- Braces an excavator bracket's ear sideways, below the lower of its two pin bosses. One for each ear, 600 a year.
- Datum: the round base plate's centre and top face. The plate is 420 mm across with a 3 mm chamfer on its top edge.
- The ear's outer face lies 87.9 mm from the centre line. The boss is 69.85 mm across, its axis 158 mm along from the centre and 123 mm up, and it stands 30 mm out from the ear.
- Load: 3.2 kN along the pin, either way.
- Welded to ear and base plate; outdoors, in mud.

Straight below the boss, a brace with a useful foot would run off the round plate: at 44 mm wide its outer corner would lie 211 mm from the centre, beyond the chamfered edge at 207 mm. So it leans 20 degrees, with its foot toward the centre.

I laser cut it from 12.7 mm S355. The side load gives 3.2 kN × 123 mm = 394 N m at the base. Even if the gusset took all of it without the ear, it would see about 96 MPa at the 44 mm foot and 130 MPa at the top. The top is only 20 mm wide, so it stays under the boss.

The height is 93.7 mm. The foot is cut square, so one edge touches the plate and the other stands 4.3 mm open, which the weld fills. That saves a bevel, and the same flat piece serves both ears.

The part in build123d (millimetres):

```python
"""Slanted gusset, drawn flat and not from the base plate's centre: the origin is the foot's corner at the ear, x runs outward from the ear, y up along the gusset."""

import math
from build123d import *

SIDE_T = 12.7
LOW_MOUNT = (-158, 123)
EAR_BOSS_D = 69.85
GUSSET_T = SIDE_T
GUSSET_TOP = 20
GUSSET_SLANT = 20
SLANTED_H = (LOW_MOUNT[1] - GUSSET_T / 2 * math.sin(math.radians(GUSSET_SLANT))) / math.cos(math.radians(GUSSET_SLANT)) - EAR_BOSS_D / 2
SLANTED_FOOT = 44


def rounded(points):
    """A polygon whose corners (x, y, r) are rounded."""
    with BuildSketch() as outline:
        Polygon(*[p[:2] for p in points], align=None)
        for x, y, radius in (p for p in points if len(p) > 2):
            fillet(outline.vertices().sort_by_distance((x, y, 0))[0], radius)
    return outline.sketch


def plate(outline, thickness, holes=()):
    """A cut plate about its middle plane; holes are (centre, diameter)."""
    with BuildPart() as part:
        with BuildSketch():
            add(outline)
            for centre, diameter in holes:
                with Locations(centre):
                    Circle(diameter / 2, mode=Mode.SUBTRACT)
        extrude(amount=thickness / 2, both=True)
    return part.part


height = SLANTED_H
foot = SLANTED_FOOT

result = plate(rounded([(0, 0), (foot, 0), (foot, 12, 20), (GUSSET_TOP, height), (0, height)]), GUSSET_T)
```
